This cover closes the underside of a small quadcopter's fuselage; in a hard landing, once the feet have sunk 4 mm, its front meets the floor with about 20 N. Measured from the floor between the rotors (x left, y aft, z up), it bears on a deck at z 15.8 between beams at y −41.3 and 39.9 and lips at x ±17.2; 1.7 mm screws pass up at (±15.1, −38.2) and (±17.9, 20), motor leads enter at y ±33.8, an aerial leaves at y 15.6 on the left, and a camera drive 24.4 wide enters from the front, down to z 12.1. The main board hangs over it with its face at z 15.8; its screw heads reach down to z 13.8 at (±10.7, −3.5) and (±10.7, 26.5), its sockets to z 12.9 at (±8.7, −9.8). It holds a 6.5 mm square camera looking down at (0, −18), a 5 mm foam pad at (−9.5, 12, 13.45) and a 6 mm button at (0, 33), and must let out 1.4 W of heat; 200,000 are needed a year.

The cover is a shallow tray with all its features facing up or down, so I mould it in ABS with a straight pull and 1 mm walls. Its floor lies at z 11 to 12, just under the camera drive. A hollow skid reaches down to z 4 at the front, where it touches once the feet have sunk 4 mm. Its walls carry 20 N at less than 1 MPa in compression; the floor round it bends, and after 0.1 mm it presses on the camera drive; both have to be tested.

The screw heads sit in recesses and clamp 1.1 mm of plastic against the deck. Notches for drive, leads and aerial are open at the rim, so that everything is laid in from above; their edges lean 3° because the mould's halves shut on each other there. The camera drops into a square pocket over a flared window.

Ribs round the button carry a thumb's push, and a ring 1 mm deep guards it against being pressed by the floor. Fourteen slots of 1.3 × 7 mm give about 120 mm² for the warm air.

The part in CadQuery (millimetres):

```python
"""Belly cover."""

import math
import cadquery as cq

WALL, DRAFT = 1.0, 1.0
SHUT_OFF = 3  # the lean of edges along which a mould's halves shut on each other
INSIDE_R = WALL / 2
SIDES = (-1, 1)
BODY_CLEAR = 2.0
BODY_HEAD = 3.6
DECK = 17
TAIL = 41.5
CHEST = -43
BODY_SCREWS = [(s * x, y) for x, y in ((15.1, -38.2), (17.9, 20)) for s in SIDES]
DECK_UNDER = 15.8
POD_W = 12.4
TIE_T = 1.6
SKID_FOOT, SKID_W, BOW_SKID_Y = 4, 12, -31.5  # in a hard landing the skid meets the floor once the feet have sunk 4 mm
BELLY_FOOT, BELLY_SEAT, BELLY_LUG = 11, 14.7, 12.8
BELLY_W, KEEL_W, BOW_W, BOW, BELLY_STEP = 17.25, 13, 18.4, -41.15, -22.5
FLOW_AT, FLOW_SIZE, FLOW_SEAT, BARO_AT = (0, -18), 6.5, 10.7, (-9.5, 12)
BUTTON_AT, BUTTON_D, BUTTON_RING_D, BUTTON_RING_H = (0, 33), 6, 9.4, 1
VENT_ROWS, VENT_PITCH = (3, 23), 3
FOAM_SIZE = 5
FOAM_SEAT = 13.45
RIB_X, RIB_Y = 7.5, (17.5, 28)
PHASE_Y = (3.4, 33.8)
RADIO_AERIAL = (12.4, 16)


def tan(degrees):
    return math.tan(math.radians(degrees))


def both_sides(half):
    """A closed outline from its half at +x."""
    return [*half, *((-x, y) for x, y in reversed(half))]


def block(u, v, start, end, draft=DRAFT, r=0):
    """A rectangle drawn from start to end along z; it narrows by the draft, or widens if that is negative."""
    (u0, u1), (v0, v1) = sorted(u), sorted(v)
    length, grow = abs(end - start), 0
    if draft < 0:  # drawn from its wide end
        grow = 2 * length * tan(-draft)
        start, end = end, start
    foot = cq.Plane(((u0 + u1) / 2, (v0 + v1) / 2, start), (1, 0, 0), (0, 0, math.copysign(1, end - start)))
    sketch = cq.Sketch().rect(u1 - u0 + grow, v1 - v0 + grow)
    if r:
        sketch = sketch.vertices().fillet(r)
    return cq.Workplane(foot).placeSketch(sketch).extrude(length, taper=abs(draft))


def peg(at, d, start, end, draft=DRAFT):
    """A round boss or core pin, d across at its start."""
    foot, along = cq.Vector(*at, start), cq.Vector(0, 0, math.copysign(1, end - start))
    length = abs(end - start)
    if draft:
        return cq.Solid.makeCone(d / 2, d / 2 - length * tan(draft), length, foot, along)
    return cq.Solid.makeCylinder(d / 2, length, foot, along)


def turned(points):
    """A profile of radii and heights, revolved about z."""
    return cq.Workplane("XZ").polyline(points).close().revolve(360, (0, 0, 0), (0, 1, 0))


def span(half):
    return -half, half


def around(centre, size):
    return centre - size / 2, centre + size / 2


def hull(inset=0.0):
    """The belly cover's body, less inset from its sides and sole: a keel under the main board and a box under the tilt drive."""
    sole, rim, stern = BELLY_FOOT + inset, DECK_UNDER + inset, TAIL - TIE_T - 0.15
    section = both_sides([(KEEL_W - 0.4 * inset, sole), (BELLY_W - 0.05 - inset, DECK_UNDER - 0.8 + 0.45 * inset), (BELLY_W - inset, rim)])
    side = [(BELLY_STEP - 3, sole), (stern - 0.4 - inset, sole), (stern - 0.9 * inset, rim), (BELLY_STEP - 3, rim)]
    box = block(span(BOW_W - 0.93 * inset), (BOW + 0.93 * inset, BELLY_STEP - 0.93 * inset), rim, sole, draft=5, r=2.4 - inset)
    keel = (
        cq.Workplane("XZ", origin=(0, TAIL, 0))
        .polyline(section)
        .close()
        .extrude(TAIL - BELLY_STEP + 3)
        .intersect(cq.Workplane("YZ").polyline(side).close().extrude(20, both=True))
    )
    return box.union(keel)


def belly_room():
    """The hollow of the belly cover, with rounded corners."""
    return hull(WALL).edges().filter(lambda e: e.Center().z < DECK_UNDER + WALL - 0.1).fillet(INSIDE_R)


def belly_notches():
    """For the camera pod, the radio's aerial and the motor leads."""
    notches = [block(span(POD_W), (CHEST, BOW + 6.5), BELLY_FOOT + WALL, DECK, draft=-SHUT_OFF)]
    notches.append(block((KEEL_W + 1, 20), around(RADIO_AERIAL[1] - 0.4, 1.4), BELLY_FOOT - 0.5, DECK, draft=-SHUT_OFF))
    for s in SIDES:
        notches.append(block((s * 15.6, s * 20), around(-PHASE_Y[1], 3.2), BELLY_FOOT - 0.5, DECK, draft=-SHUT_OFF))
        notches.append(block((s * (KEEL_W + 0.2), s * 20), around(PHASE_Y[1], 5.2), BELLY_FOOT - 0.5, DECK, draft=-SHUT_OFF))
    return notches


def bow_skid(inset=0.0):
    return block(span(SKID_W / 2 + 1 - inset), around(BOW_SKID_Y, 7 - 2 * inset), BELLY_FOOT + 0.5 + inset, SKID_FOOT + inset, draft=8, r=2.6 - inset)


floor, lug = BELLY_FOOT + WALL, BODY_HEAD / 2 + 1.05
cover = hull().cut(belly_room())

# Screw lugs; the rear pair stands out past the sides and is shorter
for at, foot in zip(BODY_SCREWS, (BELLY_FOOT, BELLY_FOOT, BELLY_LUG, BELLY_LUG)):
    cover = cover.union(turned([(0, foot), (lug - 0.35, foot), (lug - 0.06, foot + 0.4), (lug, DECK_UNDER), (0, DECK_UNDER)]).translate((*at, 0)))
for at in BODY_SCREWS:
    cover = cover.cut(peg(at, BODY_HEAD - 0.1, BELLY_SEAT, BELLY_FOOT - 1, draft=-0.5))
    cover = cover.cut(peg(at, BODY_CLEAR, BELLY_SEAT, DECK_UNDER, draft=0))

# Ribs that carry a thumb's push round the button
ribs = [block(around(s * RIB_X, 1.05), (RIB_Y[0] - 0.5, TAIL), floor - 0.1, floor + 2.3) for s in SIDES]
ribs += [block(span(BELLY_W), around(y, 1.05), floor - 0.1, floor + 1.6) for y in RIB_Y]
for rib in ribs:
    cover = cover.union(rib.intersect(hull(WALL / 2)))
for notch in belly_notches():
    cover = cover.cut(notch)

# Hollow skid under the tilt drive
cover = cover.union(bow_skid()).cut(bow_skid(WALL).faces("<Z").edges().fillet(INSIDE_R))

# Pocket and window of the downward camera, ribs under the barometer's foam, button hole with its guard ring, vents
cover = cover.union(block(*(around(v, FLOW_SIZE + 2.3) for v in FLOW_AT), floor - 0.1, FLOW_SEAT - WALL, draft=3, r=1))
cover = cover.cut(block(*(around(v, FLOW_SIZE + 0.1) for v in FLOW_AT), FLOW_SEAT, floor + 1, draft=-DRAFT))
for k in (-1, 0, 1):
    cover = cover.union(block(around(BARO_AT[0] + k * 2, 1), around(BARO_AT[1], FOAM_SIZE), floor - 0.1, FOAM_SEAT))
cover = cover.cut(peg(FLOW_AT, 4.6, FLOW_SEAT + 0.1, FLOW_SEAT - WALL - 0.1, draft=-8))
r = BUTTON_RING_D / 2
ring = turned([(r - 0.3, BELLY_FOOT + 0.1), (r, BELLY_FOOT - BUTTON_RING_H), (r + 0.9, BELLY_FOOT - BUTTON_RING_H), (r + 1, BELLY_FOOT + 0.1)])
cover = cover.union(ring.translate((*BUTTON_AT, 0)))
cover = cover.cut(peg(BUTTON_AT, BUTTON_D + 0.3, floor + 0.1, BELLY_FOOT - 0.1, draft=0))
for y in VENT_ROWS:
    for k in range(-3, 4):
        cover = cover.cut(block(around(k * VENT_PITCH, 1.3), around(y, 7), BELLY_FOOT - 0.1, floor + 0.1, draft=0, r=0.6))

result = cover
```
